Six magnets turn round the stator of a small motor, and this part holds them and closes their magnetic circuit. Take its rear end as datum.

- Behind: an aluminium cap, 25.6 mm across, with a spigot 22.97 mm in diameter that enters 2 mm, and 1.5 mm further between the magnets; bonded.
- Inside: magnets with a 22.94 mm outer diameter, 1.07 mm thick and 11 mm long, from 2 to 13 mm. Each spans 40°, with poles alternating; they are glued in.
- The field at the magnets' inner faces is about 0.83 T.
- Ahead: a fixed plate at 14 mm, which must not be touched.
- Room outside: 28 mm diameter, in a fast air stream.
- Speed up to 62,000 rpm; the six magnets weigh 4.1 g together.
- Torque 0.1 N·m.
- Yearly need: 30,000.

Flux sets the wall. Half of each magnet's 7.3 mm face feeds the ring to either side, and the ring is 13 mm long against the magnet's 11. A wall of 1.3 mm then carries 3.6 × 0.83 × 11 / (13 × 1.3) = 1.9 T, about what mild steel will take. At 1.0 mm it would need 2.5 T, and the field would leak out.

So the ring is S235, 23 mm inside and 25.6 mm outside, flush with the cap. Its 13 mm length covers spigot and magnets and stays 1 mm clear of the plate.

Spinning loads it lightly: at 62,000 rpm its own mass and the magnets' give about 66 MPa of hoop stress, against a yield of 235.

It is bored, turned and parted from pipe in one chucking, which keeps bore and outside concentric for balance, then tumbled and blackened. The rear edges have 0.15 mm chamfers to start it on the spigot.

The part in FreeCAD (millimetres):

```python
"""Flux ring."""

import FreeCAD as App
import Part
from FreeCAD import Vector

MOTOR_D = 25.6
FLUX_L, FLUX_EDGE = 13, 0.15
FLUX_BORE = 23  # its wall closes the flux between the magnets


def tube(outside, bore, length):
    return Part.makeCylinder(outside / 2, length).cut(Part.makeCylinder(bore / 2, length))


ring = tube(MOTOR_D, FLUX_BORE, FLUX_L)
bottom_edges = [e for e in ring.Edges if e.BoundBox.ZMax < 0.01]
ring = ring.makeChamfer(FLUX_EDGE, bottom_edges)

result = ring
Part.show(result)
```
